A trailing squeegee must rise and fall behind a robot's axle and also swing sideways; this arm links it to the chassis. Datum: middle of the arm's pivot axis, x sideways, y rearward, z up. The arm hinges on M6 shoulder screws between bush collars 362 mm apart. It carries an upright sleeve, 32 mm outside, on the datum, from z −51.5 to −7.5; the squeegee's carrier swings in it. A lever stands on the arm at x 45, and an actuator pushes it with up to 500 N, 90 mm above the pivot. Two centring springs, 112 long, run at x ±60, z −37, back to the carrier's tabs at y 85. These tabs are 24 wide, reach y 89 and rise from the carrier to z −13. The arm must stop the swing at 15 degrees each way. Dirty water splashes it constantly. Quantity: 200 a year.

One folded plate can hold the pivots, sleeve, springs and stop, so there is a single 4 mm blank, laser cut and powder coated after welding. Ears turned up at both ends take the pivot screws. They stand 359.5 mm apart over their outer faces, with about 1 mm of play each side. Their 6.1 mm holes must be plugged for coating: a layer of 0.08 mm would leave 5.94, and an M6 thread can measure 5.97. The sleeve's bore is plugged too.

The actuator's moment is 500 × 0.09 = 45 N m. It passes from the lever to the sleeve as twist in the plate. A flange turned down along the front, 300 long and 32 deep, adds section there. With it the shear is about 90 MPa, which is close for mild steel once knocks are added, so I take S355.

The same flange holds the spring hooks, level with the springs.

A tongue 47 mm wide runs back between the carrier's tabs. At 15 degrees the inner rear corner of a tab, 48 mm out and 89 behind the pivot, meets the tongue's edge. No separate stops are needed.

The model, in CadQuery:

```python
"""Lift arm. Hinged to the chassis at both ends; its tongue stops the carrier's swing.

The origin lies on the floor under the robot's axle; the brief's datum is at y -55, z 125.
"""

from math import cos, radians, sin
import cadquery as cq

PLATE, HEAVY = 4, 6  # the arm's plate, and the chassis plate that holds its bushes
TOWER_X = 188
BUSH_L = 7.5
LINK_SHOULDER = 10
LINK_PLAY = (LINK_SHOULDER - BUSH_L) / 2
ARM_Y, ARM_Z, ARM_TOP, ARM_FRONT, ARM_HOLE = -55, 125, 110, -86, 6.1  # lift arm
SWING = 15
SLEEVE_D = 32
SPRING_X = 60
SPRING_Z = 88
SPRING_TAB_Y = 30


def symmetric(points):
    return [*points, *((-x, y) for x, y in reversed(points))]


def flange(plane, width, length, t, root=20):
    """A flange along the plane's normal: x is the way back into the plate, y the way that the flange stands."""
    bend = 2 * t  # outside radius; the inside radius is t
    return (
        cq.Workplane(plane)
        .moveTo(root, 0)
        .lineTo(bend, 0)
        .tangentArcPoint((0, bend), relative=False)
        .lineTo(0, length)
        .lineTo(t, length)
        .lineTo(t, bend)
        .tangentArcPoint((bend, t), relative=False)
        .lineTo(root, t)
        .close()
        .extrude(width)
    )


ARM_HALF = TOWER_X - HEAVY - LINK_PLAY - 1

low, turn = ARM_TOP - PLATE, radians(SWING)
tongue = (SPRING_X - 12) * cos(turn) - (SPRING_TAB_Y + PLATE - ARM_Y) * sin(turn)

plate = (
    cq.Workplane("XY", origin=(0, 0, low))
    .polyline(symmetric([(ARM_HALF - 10, ARM_FRONT + 9), (ARM_HALF - 10, ARM_Y + 18), (tongue, -15), (tongue, 55)]))
    .close()
    .extrude(PLATE)
    .edges("|Z")
    .fillet(3)
)
ear = flange(cq.Plane((ARM_HALF, ARM_Y - 14, low), (-1, 0, 0), (0, 1, 0)), 28, ARM_Z + 13 - low, PLATE)
front = flange(cq.Plane((150, ARM_FRONT, ARM_TOP), (0, 1, 0), (-1, 0, 0)), 300, ARM_TOP - SPRING_Z + 10, PLATE)

pivots = cq.Workplane("YZ").center(ARM_Y, ARM_Z).circle(ARM_HOLE / 2).extrude(TOWER_X, both=True)
sleeve = cq.Workplane("XY", origin=(0, ARM_Y, low - 1)).circle((SLEEVE_D + 0.3) / 2).extrude(PLATE + 2)
springs = (
    cq.Workplane("XZ", origin=(0, ARM_FRONT + PLATE + 1, 0))
    .pushPoints([(SPRING_X, SPRING_Z), (-SPRING_X, SPRING_Z)])
    .circle(5 / 2)
    .extrude(PLATE + 2)
)

result = (
    plate.union(ear)
    .union(ear.mirror("YZ"))
    .union(front)
    .cut(pivots)
    .cut(sleeve)
    .cut(springs)
)
```
